The last piece of a classroom robot's arm: students push tools onto it by hand. Datum: tool-roll axis, wrist's end face z 0; tools sit at z 11.5.

- Wrist: 39 mm across.
- Turning hub: 34 mm flange up to z 1.5, then a 31 mm spigot to z 9, bore 23 mm. Flutes of radius 4, 1.2 deep, at 0, 50, 130, 180 and 270° from +x toward +y; M2 threads at z 6.5, ±x.
- Toy-brick pins at (±4, ±4): 4.9 mm, 7.8 mm deep, half-collar 6.2 x 0.8 mm, snap lip 5.5 mm beyond 6.2 mm depth.
- Contact block: 8 x 2.6 x 3 mm at y −9.3, its face 2 mm below the tool face, three cores behind it.
- Slip-ring disc: 21 mm, bonded with its back at z 3.5.
- Loads: 1.06 N m torque, 0.16 N m tilt.
- 200 a year.

The pins need almost 8 mm of depth, but the hub's end lies only 2.5 mm under the tool face. I let a 22 mm plug reach down into the hub's 23 mm bore, to z 3.5. It gives the pins their depth, and its back carries the slip ring.

The disc is 39 mm across, flush with the wrist, and starts at z 0.5 for a running gap. Printed PA12 forms the plug, the socket and its lobes in one piece. The pin holes are sized afterwards, because a raw print would not hold 4.9 mm. Nor would it hold the lobes' 0.02 mm press in the hub's flutes: they are printed with 0.3 mm of stock, which the program leaves off, and broached after painting. The two countersinks are then drilled, measured from the seat on the hub's flange, 0.15 mm nearer the tool face than the hub's threads, so that the screws draw the piece home. Each pin hole has a recess for the collar and a 5.8 mm undercut where the lip springs out.

The wall round the hub is 3.8 mm, enough to sink the two screw heads. The contact pocket is 5 mm deep, so the 3 mm block lies 2 mm down, out of a finger's reach. The front edge has a 1 mm chamfer.

CAD program (CadQuery, mm):

```python
"""Tool flange."""

import math
import cadquery as cq

GAP = 0.5
SEAM = 0.3
PLAY = 0.3
SINK = 0.2  # how far a countersunk head lies under a thin skin
WRIST_D = 39
LEAD = 0.5
FLUTE_R = 4
FLUTE_DEPTH = 1.2
FLUTES = (0, 50, 130, 180, 270)
LOBE_PRESS = 0.02
CHIP_ROOM = 0.7
DRAW = 0.15
FLANGE_Z = 1.5
SMALL_FLANGE = 34
SMALL_HUB_D = 31
SMALL_HUB_TOP = 9
SMALL_HUB_BORE = 23
SMALL_HUB_SCREW_Z = 6.5
TOOL_FACE, CONTACT, CONTACT_Y, CONTACT_SINK, CONTACT_PITCH = 11.5, (8, 2.6, 3), -9.3, 2, 2.54  # the tool's three spring contacts mate as it goes on its pins
BRICK_PITCH, BRICK_D, BRICK_L = 8, 4.9, 7.8  # toy-brick pin holes
BRICK_COLLAR, BRICK_COLLAR_L, BRICK_LIP, BRICK_STEP = 6.2, 0.8, 5.5, 6.2
SUNK = 2.24
SCREW_D, SCREW_CLEAR, SCREW_DEPTH = 2, 2.4, 6
WRIST_SEAT_R = WRIST_D / 2 - SINK


def polar(r, angle):
    return r * math.cos(math.radians(angle)), r * math.sin(math.radians(angle))


def link_lobes():
    """Round bars with a lead-in that reach FLUTE_DEPTH into the hub's diameter."""
    mouth, end = FLANGE_Z + PLAY, SMALL_HUB_TOP + PLAY - CHIP_ROOM
    return (
        cq.Workplane("XY", origin=(0, 0, mouth))
        .pushPoints([polar(SMALL_HUB_D / 2 - FLUTE_DEPTH + FLUTE_R, a) for a in FLUTES])
        .circle(FLUTE_R + LOBE_PRESS)
        .extrude(end - mouth)
        .faces("<Z")
        .chamfer(LEAD)
    )


def small_hub_socket():
    """Room for a hub, whose flange seats at z = FLANGE_Z."""
    r, flange = (SMALL_HUB_D + PLAY) / 2, SMALL_FLANGE / 2 + PLAY
    return (
        cq.Workplane("XZ")
        .polyline([
            (0, GAP),
            (flange, GAP),
            (flange, FLANGE_Z),
            (r + SEAM, FLANGE_Z),
            (r, FLANGE_Z + SEAM),
            (r, SMALL_HUB_TOP + PLAY),
            (0, SMALL_HUB_TOP + PLAY),
        ])
        .close()
        .revolve(360, (0, 0), (0, 1))
        .cut(link_lobes())
    )


def drawbore():
    """A countersunk screw hole that points at the z axis."""
    r, head = SCREW_CLEAR / 2, SUNK * SCREW_D / 2 + DRAW
    inner, outer = WRIST_SEAT_R - SCREW_DEPTH, WRIST_SEAT_R + SCREW_DEPTH
    return (
        cq.Workplane("XZ", origin=(0, 0, SMALL_HUB_SCREW_Z + DRAW))
        .polyline([
            (inner, 0),
            (inner, r),
            (WRIST_SEAT_R - head + r, r),
            (WRIST_SEAT_R, head),
            (outer, head),
            (outer, 0),
        ])
        .close()
        .revolve(360, (0, 0), (1, 0))
    )


def contact_seat(floor, way_out, reach=0.0):
    """A pocket from the tool face to the floor on which a contact block is bonded, and a slot on for its cores; both may reach further outward."""
    w, d = CONTACT[0] + PLAY, CONTACT[1] + PLAY
    pocket = cq.Workplane("XY", origin=(0, CONTACT_Y - d / 2 - reach, floor)).box(
        w, d + reach, TOOL_FACE - floor, centered=(True, False, False)
    )
    w, d = 2 * (CONTACT_PITCH + 0.7), 1.6
    slot = cq.Workplane("XY", origin=(0, CONTACT_Y - d / 2 - reach, way_out)).box(
        w, d + reach, floor - way_out, centered=(True, False, False)
    )
    return pocket.union(slot)


def brick_bores(z, d, depth):
    return (
        cq.Workplane("XY", origin=(0, 0, z))
        .rarray(BRICK_PITCH, BRICK_PITCH, 2, 2)
        .circle(d / 2)
        .extrude(-depth)
    )


def make_tool_flange():
    screw = drawbore()
    # a plug in the hub gives the pins their depth
    plug = (
        cq.Workplane("XY", origin=(0, 0, TOOL_FACE))
        .circle(SMALL_HUB_BORE / 2 - GAP)
        .extrude(-BRICK_PITCH)
    )
    return (
        cq.Workplane("XY", origin=(0, 0, GAP))
        .circle(WRIST_D / 2)
        .extrude(TOOL_FACE - GAP)
        .faces("<Z")
        .chamfer(SEAM)
        .faces(">Z")
        .chamfer(1)
        .cut(small_hub_socket())
        .cut(screw)
        .cut(screw.mirror("YZ"))
        .union(plug)
        .cut(contact_seat(TOOL_FACE - CONTACT_SINK - CONTACT[2], TOOL_FACE - BRICK_PITCH, 1))
        # room for half the collar and an undercut for the lip
        .cut(brick_bores(TOOL_FACE, BRICK_D, BRICK_L))
        .cut(brick_bores(TOOL_FACE, BRICK_COLLAR + PLAY, BRICK_COLLAR_L))
        .cut(brick_bores(TOOL_FACE - BRICK_STEP, BRICK_LIP + PLAY, 3))
    )


result = make_tool_flange()
```
